A robot's sheet-metal hood has a long slot in one side, through which an arm slides out. Above the slot the 1 mm sheet needs something solid to be screwed to.

Datum: x from the front edge of the head's top plate, y inward from the hood's inner face, z from the top plate's underside.

- Top plate: 8 mm thick, with holes for M3 screws from above at x 38 and 68, y 5.
- Hood: holes for M3 screws at x 7 and 69, z −41.
- The slot's upper edge is at z −53, and the arm runs through it.
- Inside, moving carriers come out to y 14.
- It carries only the hood's side and the push of a hand during service.
- Clean room; 200 a year.

With the slot below and the carriers inside, the only firm support is the top plate, so the cheek hangs from it. It is milled from aluminium 6061-T6, 8 mm thick. That gives the two M3 screws from above enough metal around their threads, and leaves 6 mm to the moving carriers.

Its outer face lies against the hood's inner face. It reaches down 48 mm, so both hood screws have metal around them and 5 mm stays free above the slot. Their threads go right through.

At the top the cheek meets the plate only from x 31 to 76, round its own screws. From there a slanted edge runs down to the front, leaving an arm that reaches the forward hood screw at x 7. The corner above that arm would hold nothing, so it is left off.

The model, in FreeCAD:

```python
"""Head cheek. Hangs from the top plate, and holds the hood above its slot.

Drawn at its place in the robot: the brief's zero lies at x 108, y -67, z 437, and the axes run the same way.
"""

import FreeCAD as App
import Part
from FreeCAD import Vector

X, Y, Z = Vector(1, 0, 0), Vector(0, 1, 0), Vector(0, 0, 1)
SHEET = 1
HOOD_HALF = 68
HEAD_HALF = HOOD_HALF - SHEET
TOP_Z = (437, 445)
CHEEK_X = (108, 184)
CHEEK_LOW = 389
CHEEK_THICK = 8
METRIC = {3: (0.5, 2.5)}  # pitch, drill

CHEEK_SCREW_LENGTH = 16
CHEEK_SCREWS = [(x, -62) for x in (146, 176)]
HOOD_SPOTS = [(115, 396), (177, 396)]


def thread(places, d, depth):
    """Blind tapped holes, from each place down."""
    pitch, drill = METRIC[d]
    end = depth + 2 * pitch
    tools = []
    for place in places:
        tools.append(Part.makeCylinder(d / 2, depth, place, -Z))
        tools.append(Part.makeCylinder(drill / 2, end, place, -Z))
    return tools


corners = [(CHEEK_X[0], CHEEK_LOW), (CHEEK_X[1], CHEEK_LOW), (CHEEK_X[1], TOP_Z[0]), (139, TOP_Z[0]), (CHEEK_X[0], 403)]
points = [Vector(x, -HEAD_HALF, z) for x, z in corners]
cheek = Part.Face(Part.makePolygon(points + points[:1])).extrude(Y * CHEEK_THICK)

# Round the edges across the sheet, except the two at the top
middle = -HEAD_HALF + CHEEK_THICK / 2
rounded = [e for e in cheek.Edges
           if abs(e.CenterOfMass.y - middle) < 0.001 and e.CenterOfMass.z < TOP_Z[0] - 1]
cheek = cheek.makeFillet(2, rounded)

# Threads for the cheek screws, which come down through the top plate
grip = TOP_Z[1] - TOP_Z[0]
mouths = [Vector(x, y, TOP_Z[0]) for x, y in CHEEK_SCREWS]
for tool in thread(mouths, 3, CHEEK_SCREW_LENGTH - grip + 2 * METRIC[3][0]):
    cheek = cheek.cut(tool)

# Threads for the near hood screws, through the cheek
for x, z in HOOD_SPOTS:
    cheek = cheek.cut(Part.makeCylinder(3 / 2, CHEEK_THICK, Vector(x, -HEAD_HALF, z), Y))

result = cheek.removeSplitter()
Part.show(result)
```
